- A bolt cutter's adjusting link is hinged to the handle by this part.
- Datum: one outer face of the link. Cheeks lie at 0 to 3.8 mm and 12.2 to 16 mm; the handle, 8 mm thick, sits between them. All three bores are 7 mm and in line.
- Any looseness here opens the cutting edges, so there must be none.
- The link turns on it by no more than 3°, only during adjustment, and a screw forces it round.
- Load: up to 7 kN sideways from the handle, half to each cheek, if the link's clamping screw has worked slack.
- Never removed in service. Damp conditions.
- 40,000 a year.

A pin that slides into its holes always has some play. A rivet swells as it is set, and its 7 mm shank fills all three bores. The friction this leaves is harmless, because the joint moves only when the adjusting screw drives it.

Setting needs ductile steel, so the rivet is 23MnB4, cold headed from annealed and drawn wire and not hardened. That limits its strength. With the clamping screw slack, 3.5 kN acts on an arm of about 4.1 mm and bends the shank at some 430 N/mm², against a yield of about 450. The margin is thin, and I accept it for a fault that tightening the screw cures.

The grip is 16 mm long, the link's full width. Both heads are 9 mm across and 3 mm high, with rounded rims. Zinc plating protects them.

The model, in FreeCAD:

```python
"""Link rivet. It has no play, so that it takes the cutting load before the lock screw does. Only the screws turn the link on it.

Z = 0 is the link's outer face, under the first head. The brief's distances run from there towards -Z."""

import FreeCAD as App
import Part
from FreeCAD import Vector

LINK_T = 16
HINGE_D = 7
HINGE_HEAD = (9, 3, 2.4)


def pan(d, height, radius):
    disc = Part.makeCylinder(d / 2, height)
    rim = [e for e in disc.Edges if e.BoundBox.ZMin > height / 2]
    return disc.makeFillet(radius, rim)


head = pan(*HINGE_HEAD)
shank = Part.makeCylinder(HINGE_D / 2, LINK_T, Vector(0, 0, -LINK_T))

result = shank.multiFuse([
    head,
    head.mirror(Vector(0, 0, -LINK_T / 2), Vector(0, 0, 1)),  # the set head
])
Part.show(result)
```
